Two servos face each other across a robot's shoulder; one drives the upper arm, and the arm's other plate needs a free pivot on the second servo's horn. This part is that pivot and also the horn's centre screw. From the horn's face, the servo shaft starts 1.5 mm down, behind a 3.2 mm hole, with an M3 thread 7 mm deep. A crank with a 6.5 mm hole lies on the face. The arm's ball bearing, 3 mm bore and 3 mm wide, has its centre 7.7 mm up. It must be free to slide 1.2 mm either way, and 0.5 mm further outward from the horn, so that the servo shafts don't push on each other. It carries about 15 N, and 85 N if a servo stalls. The yearly number is 1,500.

Screw, spanner grip and journal lie on one axis, so I turn them from 5 mm hexagon in free-cutting steel and blacken it. The hexagon is 5.8 mm over its corners and passes the crank's 6.5 mm hole.

The hexagon is left 5 mm long, which puts its end 1.2 mm short of the bearing. The journal is 2.98 mm, a sliding fit, and the axle ends 11.4 mm from the horn, which covers the outward travel plus a 0.5 mm chamfer. The thread reaches 6 mm down, with a 2.3 mm relief under the hexagon so that it seats flat.

That relief is the weak section. With the bearing fully out, its centre is 10.7 mm from the relief's lower end, and 15 N × 10.7 mm / 1.19 mm³ is 135 MPa even without clamping. At 85 N it would be about 760 MPa, beyond this steel, so in a stall the hexagon's clamped face must carry the bending. To stay shut, that face, 5 mm across round a 3.2 mm hole, needs 85 N × 9.4 mm / 0.88 mm, or about 910 N of clamping. Tighten the axle to 0.6 N m with the horn held, so that the servo's gears don't take the torque. This gives about 1,000 N and, with the twist of tightening, some 330 MPa in the relief; cold-drawn, this steel yields at about 400 MPa. The thread needs threadlocker to keep that clamping.

CAD program (OpenSCAD, mm):

```openscad
// Idle axle. The elbow horn's centre screw, with a journal for the upper arm's idle bearing; z = 0 is the horn's face

$fn = 96;

T = 2;
F683_WIDTH = 3;
F683_LIP = 0.8;
F684_WIDTH = 4;
F684_LIP = 1;
PROUD3 = F683_WIDTH - F683_LIP - T;
PROUD4 = F684_WIDTH - F684_LIP - T;
SHIM = 0.5;
HEX_CHAMFER = 0.3;
FOREARM_GAP = 18;
LONG_SPACER_L = 5;
IDLE_AF = 5;
IDLE_THREAD_D = 3;
IDLE_THREAD_L = 6;
IDLE_RELIEF = [2.3, 1.3];  // diameter, length
IDLE_CORNERS = IDLE_AF / cos(30);
IDLE_JOURNAL_D = 2.98;
IDLE_FLOAT = 1.2;  // the idle bearing slides this far either way, so the two servo shafts aren't tied together
IDLE_NOSE = 0.5;
IDLE_SPLAY = 0.5;  // more journal at the outer end, as the two servos can lean apart a little
PIVOT_GAP = PROUD4 + SHIM;
ARM_GAP = FOREARM_GAP + 2 * (T + PIVOT_GAP);
HORN_Y = (PIVOT_GAP + FOREARM_GAP + 5 * T + SHIM + LONG_SPACER_L + 2 * PROUD3) / 2;
Y_UPPER = [-HORN_Y, -HORN_Y + T + ARM_GAP];
IDLE_COLLAR_L = HORN_Y - (Y_UPPER[1] + T + PROUD3) - IDLE_FLOAT;
IDLE_L = IDLE_COLLAR_L + F683_WIDTH + 2 * IDLE_FLOAT + IDLE_SPLAY + IDLE_NOSE;

// hexagon with its corners turned down at both ends
module collar() {
    r = IDLE_CORNERS / 2 + 0.02;
    c = HEX_CHAMFER + 0.02;
    intersection() {
        rotate_extrude()
            polygon([
                [0, 0], [r - c, 0], [r, c],
                [r, IDLE_COLLAR_L - c], [r - c, IDLE_COLLAR_L], [0, IDLE_COLLAR_L]
            ]);
        linear_extrude(IDLE_COLLAR_L)
            circle(d = IDLE_CORNERS, $fn = 6);
    }
}

// thread, relief and journal, from the screw's tip up
module shaft() {
    thread = IDLE_THREAD_D / 2;
    neck = IDLE_RELIEF[0] / 2;
    relief = IDLE_RELIEF[1];
    journal = IDLE_JOURNAL_D / 2;
    rotate_extrude()
        polygon([
            [0, -IDLE_THREAD_L],
            [thread - IDLE_NOSE, -IDLE_THREAD_L],
            [thread, -IDLE_THREAD_L + IDLE_NOSE],
            [thread, -relief],
            [neck, -relief],
            [neck, 0],
            [journal, 0],
            [journal, IDLE_L - IDLE_NOSE],
            [journal - IDLE_NOSE, IDLE_L],
            [0, IDLE_L]
        ]);
}

union() {
    collar();
    shaft();
}
```
